When a service robot reaches over a counter, the front of its forearm meets the edge. Design a soft strip that takes those knocks and spares the painted cover beneath, on both arms: 1,000 a year.

The cover is a PC-ABS shell, 2.2 mm thick, from z = -0.6 at the top to z = -134 near the wrist, where z runs along the forearm. It has no holes in front, and none may be added. Its front stands 37 mm from the forearm's axis at the top and 35 mm at the low end. To either side it curves back, about 5 mm by x = ±21, the same left and right.

The arm's own parts never touch the strip. It must survive daily wiping and not peel at the edges. The mould has to open in one line.

A soft strip without holes has to be bonded, and it must follow the curve so that no edge is under tension. I mould it in TPU to the cover's own shape, with a 0.1 mm gap for adhesive. A flat die-cut strip would be cheaper, but bent round the arm it would keep pulling at its long edges.

The strip is 42 mm wide and 120 mm long, from z = -12 to z = -132, so it guards nearly the whole front. It stops at x = ±21, before the cover turns sharply into the flanks. Corners of 8 mm radius leave no point where peeling can start.

It is 1.7 mm thick and stands 1.8 mm proud, so a counter's edge meets soft TPU before paint. The rim runs straight along the mould's opening direction. Since the cover is symmetrical, one mould serves both arms.

The model, in FreeCAD:

```python
"""Forearm pad."""

import math
import FreeCAD as App
import Part
from FreeCAD import Vector

SEAM = 0.6
DRAFT = 1.5

# Rows from the bottom up: z, x from, x to, y of the front, y of the back, fullness
FOREARM_SKIN = (
    (-134, -31, 31, -35, 27, 3),
    (-100, -33, 33, -36, 30, 2.9),
    (-50, -35, 35, -37, 34, 2.7),
    (-SEAM, -37, 37, -37, 37, 2.3),
)
FOREARM_PAD = (21, -132, -12, 8)  # half width, z from, z to, corner radius


def spline(points, start, end):
    """A cubic curve through points at parameters 0, 1, 2..., with the given derivatives at its ends."""
    last = len(points) - 1
    poles = [points[0], points[0] + start * (1 / 3), *points[1:-1], points[-1] - end * (1 / 3), points[-1]]
    # each sweep brings the inner poles closer to a curve that meets every point
    for sweep in range(60):
        for k in range(1, last):
            before = 1 / 4 if k == 1 else 1 / 6
            after = 1 / 4 if k == last - 1 else 1 / 6
            rest = points[k] - poles[k] * before - poles[k + 2] * after
            poles[k + 1] = rest * (1 / (1 - before - after))
    curve = Part.BSplineCurve()
    curve.buildFromPolesMultsKnots(poles, [4] + [1] * (last - 1) + [4], [float(k) for k in range(last + 1)], False, 3)
    return curve


def section(z, x0, x1, y0, y1, power, slope):
    """A full oval across the limb, whose two halves lean in from the parting by the draft."""
    x, half, edges = (x0 + x1) / 2, (x1 - x0) / 2, []
    for high in (y1, y0):
        lean = min(slope * abs(high), 0.6 * half)
        fine = []
        for k in range(201):
            t = k * math.pi / 200
            rise = abs(math.sin(t)) ** (2 / power) if 0 < k < 200 else 0
            across = math.copysign(abs(math.cos(t)) ** (2 / power), math.cos(t))
            fine.append(Vector(x + (half - lean * rise) * across, high * rise, z))
        run = [0.0]
        for a, b in zip(fine, fine[1:]):
            run.append(run[-1] + a.distanceToPoint(b))

        # points at even steps along the curve
        step = run[-1] / 12
        points = [fine[0]]
        for k in range(1, 12):
            s = step * k
            i = max(j for j in range(200) if run[j] <= s)
            points.append(fine[i] + (fine[i + 1] - fine[i]) * ((s - run[i]) / (run[i + 1] - run[i])))
        points.append(fine[-1])

        ways = [Vector(-lean, way * high, 0).normalize() * step for way in (1, -1)]
        edges.append(spline(points, *ways).toShape())
    return Part.Wire(edges)


def even(rows, count=12):
    """Rows at even steps, on curves that pass through the given ones and never overshoot them."""
    steps = [math.hypot(b[0] - a[0], max(abs(v - u) for u, v in zip(a[1:5], b[1:5]))) for a, b in zip(rows, rows[1:])]
    rates = [[(v - u) / h for u, v in zip(a, b)] for a, b, h in zip(rows, rows[1:], steps)]
    slopes = [rates[0]]
    for a, b in zip(rates, rates[1:]):
        slopes.append([2 * p * q / (p + q) if p * q > 0 else 0 for p, q in zip(a, b)])
    slopes.append(rates[-1])
    out = []
    for i in range(count):
        s, k = i * sum(steps) / (count - 1), 0
        while k < len(steps) - 1 and s > steps[k]:
            s, k = s - steps[k], k + 1
        t, h = s / steps[k], steps[k]
        out.append([(1 + 2 * t) * (1 - t) ** 2 * a + t * (1 - t) ** 2 * h * p + t * t * (3 - 2 * t) * b + t * t * (t - 1) * h * q
                    for a, b, p, q in zip(rows[k], rows[k + 1], slopes[k], slopes[k + 1])])
    return out


def neighbours(rows):
    return [(rows[max(k - 1, 0)], rows[min(k + 1, len(rows) - 1)]) for k in range(len(rows))]


def laid(skin, raised):
    """The skin's rows, moved outward and run on by 1 at both ends."""
    rows = []
    for r, (a, b) in zip(skin, neighbours(skin)):
        row = list(r)
        for i in range(1, 5):
            move = raised * math.hypot(1, (b[i] - a[i]) / (b[0] - a[0]))
            row[i] += -move if i % 2 else move
        rows.append(row)
    rows[0][0] -= 1
    rows[-1][0] += 1
    return even(rows)


def body(skin, raised):
    """The solid inside a skin that is moved outward."""
    rows = laid(skin, raised)
    wires = []
    for r, (a, b) in zip(rows, neighbours(rows)):
        steep = min(math.hypot(1, max(abs(b[1] - a[1]), abs(b[2] - a[2])) / (b[0] - a[0])), 4)
        wires.append(section(*r, math.tan(math.radians(DRAFT)) * steep))
    return Part.makeLoft(wires, True, False, False, 8)


def centred(half_width, z0, z1, r):
    """A block with rounded corners that reaches from the limb's middle out through its front."""
    depth = 250
    block = Part.makeBox(2 * half_width, depth, z1 - z0, Vector(-half_width, -depth, z0))
    corners = [e for e in block.Edges if abs(e.Length - depth) < 1e-6]
    return block.makeFillet(r, corners)


# The pad is bonded onto the skin
outer = body(FOREARM_SKIN, 1.8)
room = body(FOREARM_SKIN, 0.1)
keep = centred(*FOREARM_PAD)

cover = outer.common(keep).cut(room)

result = max(cover.Solids, key=lambda s: s.Volume)
Part.show(result)
```
